Top half of a desk instrument's case, 8,000 a year. The face slopes 18°; its front edge is 9.5 mm above the bench. Datum: middle of that edge, x across, y up the slope, depths below the face.

- Keypad film, 0.25 mm, flush: 113 mm wide, y 50 (bowed to 41) to 191. Keys dish under 5 N at (±20, 83.5) and (0, 92), 13 mm across, and at (0, 73), 19 × 16.5 mm.
- Centred at y 137: pane 76 × 57 × 1 mm under the film, view 70 × 51 mm, display glass 78 × 62 mm. Rubber contacts along the glass's front and rear edges press it upwards.
- Circuit board, 10 mm down: 3.2 mm holes at (±36, 77), (±22, 102), (±22, 172).
- Lower case's rim, 11.5 to 14 mm down, but in front of y 17 level, 1.5 to 4 mm above the bench: 114.2 mm wide, y 3 to 219, rear bowed out 12 mm; 3.4 mm holes at (±45, 36), (±36, 222).

Spills must stay out.

This shell positions everything behind the face, so the seats and bosses belong in one piece: an ABS injection moulding with 2.5 mm walls.

The film lies in a recess of its own thickness. Below it the pane has a rebate that leaves a ledge 3.2 mm wide and about 1.25 mm thick. The key openings are 1.2 mm larger than the keys all round, which leaves free film to dish.

A frame with walls of about 1.5 mm locates the display and ends 0.5 mm above the board. Six 6 mm bosses reach 10 mm below the face and set the board's distance. Four of them stand just outside the display's front and rear edges, where the contacts push the board away.

The 14 mm skirt passes outside the lower case's rim with 0.4 mm of clearance, so the joint faces down and spills run past it. At the front it would reach 14 × cos 18° = 13.3 mm down, below the bench, so it is cut off level 1.5 mm above it.

CAD program (FreeCAD, mm):

```python
"""Upper shell."""

import math

import FreeCAD as App
import Part
from FreeCAD import Vector

DRAFT, FINE_DRAFT = 1, 0.5  # on the moulded walls
PILOT, BOSS_D = 2.3, 6  # for ST2.9 screws
CASE_W, CASE_SIDE, CASE_ARCH, SKIRT = 120, 221.5, 12, 14
SLOPE, NOSE_Z, FOOT_H = 18, 9.5, 1.5
WALL = 2.5
CASE_SCREWS = [(side * x, y) for x, y in ((45, 36), (36, 222)) for side in (-1, 1)]
OVERLAY_W, OVERLAY_TOP, OVERLAY_LOW, OVERLAY_SAG, OVERLAY_T = 113, 191, 50, 9, 0.254  # 10 mil film
WINDOW_W, WINDOW_H, WINDOW_Y = 70, 51, 137
PANE_LAP, PANE_T = 3, 1
SMALL_KEY, LARGE_KEY = (13, 13), (19, 16.5)
KEYS = [((-20, 83.5), SMALL_KEY), ((0, 92), SMALL_KEY), ((20, 83.5), SMALL_KEY), ((0, 73), LARGE_KEY)]
KEY_ROOM = 1.2  # free film round each key
LCD_W = 78
LCD_H = 62
BOARD_DEPTH = 10
BOARD_SCREWS = [(side * x, y) for x, y in ((36, 77), (22, 102), (22, 172)) for side in (-1, 1)]  # a pair beside each contact strip
FACE = App.Placement(Vector(0, 0, NOSE_Z), App.Rotation(Vector(1, 0, 0), SLOPE))


def arched_outline(half, flat, side, arch, radius, z=0, draft=0):
    """A round-cornered outline from a flat end to an arched end, drawn in by the draft."""
    way = 1 if side > flat else -1
    bow = (half**2 + arch**2) / (2 * arch)  # radius of the arched end
    bow_y = side + way * (arch - bow)
    x = half - radius
    side_y = bow_y + way * math.sqrt((bow - radius) ** 2 - x**2)
    flat_corner = Vector(x, flat + way * radius, z)
    side_corner = Vector(x, side_y, z)

    r = radius - draft
    across = Vector(1, 0, 0)
    to_flat = Vector(0, -way, 0)
    to_arch = Vector(x, side_y - bow_y, 0).normalize()
    right = [
        flat_corner + to_flat * r,
        flat_corner + (to_flat + across).normalize() * r,
        flat_corner + across * r,
        side_corner + across * r,
        side_corner + (across + to_arch).normalize() * r,
        side_corner + to_arch * r,
    ]
    left = [Vector(-p.x, p.y, p.z) for p in right]
    crown = Vector(0, bow_y + way * (bow - draft), z)
    curves = [
        Part.Arc(right[0], right[1], right[2]),
        Part.LineSegment(right[2], right[3]),
        Part.Arc(right[3], right[4], right[5]),
        Part.Arc(right[5], crown, left[5]),
        Part.Arc(left[5], left[4], left[3]),
        Part.LineSegment(left[3], left[2]),
        Part.Arc(left[2], left[1], left[0]),
        Part.LineSegment(left[0], right[0]),
    ]
    return Part.Wire([curve.toShape() for curve in curves])


def case_block(inset, low, high):
    """The case's outline from low to high, with draft."""
    size = (CASE_W / 2 - inset, inset, CASE_SIDE - inset, CASE_ARCH, 2.5 if inset == 0 else 1.5)
    draft = (high - low) * math.tan(math.radians(DRAFT))
    return Part.makeLoft([arched_outline(*size, low), arched_outline(*size, high, draft)], True, True)


def window_outline(width, height, radius=0, z=0):
    """A rectangle round the middle of the window, with round corners if it has a radius."""
    x, y = width / 2 - radius, height / 2 - radius
    corners = [Vector(px, WINDOW_Y + py, z) for px, py in ((x, y), (-x, y), (-x, -y), (x, -y))]
    if radius == 0:
        return Part.makePolygon(corners + corners[:1])
    arcs = [
        Part.Arc(Part.Circle(corner, Vector(0, 0, 1), radius), i * math.pi / 2, (i + 1) * math.pi / 2)
        for i, corner in enumerate(corners)
    ]
    edges = []
    for i, arc in enumerate(arcs):
        edges.append(arc.toShape())
        edges.append(Part.LineSegment(arc.EndPoint, arcs[(i + 1) % 4].StartPoint).toShape())
    return Part.Wire(edges)


def sink(outline, depth):
    """The outline extruded down from the face."""
    return Part.Face(outline).extrude(Vector(0, 0, -depth))


def key_opening(place, size):
    x, y = place
    width, height = size
    r = height / 2 + KEY_ROOM
    if width == height:
        return Part.makeCylinder(r, WALL, Vector(x, y, -WALL))
    reach = (width - height) / 2
    a, b = Vector(x + reach, y - r, 0), Vector(x + reach, y + r, 0)
    c, d = Vector(x - reach, y + r, 0), Vector(x - reach, y - r, 0)
    curves = [
        Part.Arc(a, Vector(x + reach + r, y, 0), b),
        Part.LineSegment(b, c),
        Part.Arc(c, Vector(x - reach - r, y, 0), d),
        Part.LineSegment(d, a),
    ]
    return sink(Part.Wire([curve.toShape() for curve in curves]), WALL)


# case, cut off level at the nose
below = Part.makeBox(200, 350, 100, Vector(-100, -50, FOOT_H - 100))
shell = case_block(0, -SKIRT, 0).cut(below.transformed(FACE.inverse().toMatrix()))
top = max(shell.Faces, key=lambda face: face.CenterOfMass.z)
shell = shell.makeFillet(1.8, top.Edges)
shell = shell.cut(case_block(WALL, -SKIRT, -WALL))

# frame round the display
width, height, depth = LCD_W + 3.6, LCD_H + 3.6, BOARD_DEPTH - WALL - 0.5
draft = depth * math.tan(math.radians(FINE_DRAFT))
frame = Part.makeLoft(
    [
        window_outline(width, height, 1.5, -WALL),
        window_outline(width - 2 * draft, height - 2 * draft, 1.5 - draft, -WALL - depth),
    ],
    True,
    True,
)
width, height, depth = LCD_W + 0.6, LCD_H + 0.6, BOARD_DEPTH - WALL
draft = depth * math.tan(math.radians(FINE_DRAFT))
pocket = Part.makeLoft(
    [
        window_outline(width, height, z=-BOARD_DEPTH),
        window_outline(width - 2 * draft, height - 2 * draft, z=-WALL),
    ],
    True,
    True,
)
shell = shell.fuse(frame).removeSplitter().cut(pocket)

# screw bosses
bosses, pilots = [], []
for places, depth in ((BOARD_SCREWS, BOARD_DEPTH), (CASE_SCREWS, SKIRT - WALL)):
    for x, y in places:
        base = Vector(x, y, -depth)
        bosses.append(Part.makeCone(BOSS_D / 2 - 0.15, BOSS_D / 2, depth - WALL, base))
        pilots.append(Part.makeCylinder(PILOT / 2, depth - WALL, base))
shell = shell.fuse(bosses).removeSplitter().cut(pilots)

# overlay, pane, window and keys
overlay = arched_outline(OVERLAY_W / 2 + 0.2, OVERLAY_TOP + 0.2, OVERLAY_LOW - 0.2, OVERLAY_SAG, 1)
shell = shell.cut(sink(overlay, OVERLAY_T))
pane = window_outline(WINDOW_W + 2 * PANE_LAP + 0.4, WINDOW_H + 2 * PANE_LAP + 0.4, 1.2)
shell = shell.cut(sink(pane, OVERLAY_T + PANE_T))
openings = [key_opening(place, size) for place, size in KEYS]
openings.append(sink(window_outline(WINDOW_W, WINDOW_H, 0.5), WALL))
shell = shell.cut(openings)

result = shell
Part.show(result)
```
